Two of these lie end to end between the two side links of a small robot's upper arm, so that the undriven link follows the driven one, with up to 0.18 N·m passing across; 100 are needed a year, for indoor use. Measured along the arm from the M2.5 cross screws that enter from both sides where the two meet, each link has a slot 9.9 × 3.3 mm centred at 13.8 mm, and the links are 3 mm thick with inner faces 18.2 mm apart. Two 3 mm keys, 0.8 mm apart, stand through both plates with 7 mm prongs at 11.8 mm and a 6 mm eye at the screws, where each key also has a 5 mm round boss 2 mm high on its outer side; a hub of 8 mm radius is centred 43.3 mm from the screws at one end of the arm, and screw tips stand 36.7 mm away at the other.

The plate has to carry a twist between the links and leave room for keys and screws in its middle. A flat 3 mm PLA print does both.

- One 9.6 mm tab on each side reaches through the link. The tabs of the two plates lie 27.6 mm apart, so the full 0.18 N·m loads them with 0.18 / 0.0276 = 6.5 N.
- The body is 18.2 mm wide and sets the links' distance.
- It starts 1.35 mm from the screws' axis, so the pair leaves a 2.7 mm channel for them.
- The key openings are 6.8 mm wide. As the cross screws tighten, each key pulls against the outer wall and draws its link onto the plate's edge. The opening widens to 10.8 mm for the bosses.
- It ends at 33.6 mm. That clears the hub by 1.7 mm and the screw tips' axis by 3.1 mm, so one shape serves both ends.

A 6 × 8.4 mm window lies near the outer end.

The part in FreeCAD (millimetres):

```python
"""Web plate. Two lie end to end, with the cross screws between them; x runs from those screws."""

import FreeCAD as App
import Part
from FreeCAD import Vector

T = 3  # thickness of this plate, the links and the keys
FIT = 0.15  # each side of a tab
EDGE = 0.3  # chamfer on the mouths of holes and slots
FREE_D = 2.7  # an M2.5 screw turns in it
NUT_D, NUT_H = 5, 2  # a boss of two diameters, which lengthens a formed thread to two diameters
WEB_TAB_AT = 13.8
WEB_TAB_L = 9.6
WEB_END = 33.6
WEB_W = 18.2
WEB_WINDOW, WEB_WINDOW_AT = (6, 8.4), 26.5
KEY_AT = 11.8
KEY_L = 7
KEY_EYE_R = 3
KEY_GAP = 0.8


def block(x, y, length, width):
    """A block as thick as the plate, centred on (x, y)."""
    return Part.makeBox(length, width, T, Vector(x - length / 2, y - width / 2, 0))


def rounded(x, y, length, width, radius):
    """A block with its upright edges rounded."""
    shape = block(x, y, length, width)
    return shape.makeFillet(radius, [e for e in shape.Edges if abs(e.CenterOfMass.z - T / 2) < 0.01])


def tab(x, y, length, width):
    """A tab with its corners eased, as a lead-in."""
    return rounded(x, y, length, width, 0.5)


def plate(blank):
    """A flat print with chamfered holes and slots."""
    flats = [face for face in blank.Faces if face.BoundBox.ZLength < 0.01]
    mouths = [edge for face in flats for wire in face.Wires if not wire.isSame(face.OuterWire) for edge in wire.Edges]
    return blank.makeChamfer(EDGE, mouths)


start, keys = FREE_D / 2, 2 * T + KEY_GAP
web = rounded((start + WEB_END) / 2, 0, WEB_END - start, WEB_W, 0.6)
web = web.fuse(tab(WEB_TAB_AT, 0, WEB_TAB_L, WEB_W + 2 * T)).removeSplitter()
for cutter in (
    block(0, 0, 2 * (KEY_EYE_R + FIT), keys),
    block(0, 0, NUT_D + 2 * FIT, keys + 2 * NUT_H),
    block(KEY_AT, 0, KEY_L + 2 * FIT, keys),
    rounded(WEB_WINDOW_AT, 0, *WEB_WINDOW, 1.2),
):
    web = web.cut(cutter)

result = plate(web)
Part.show(result)
```
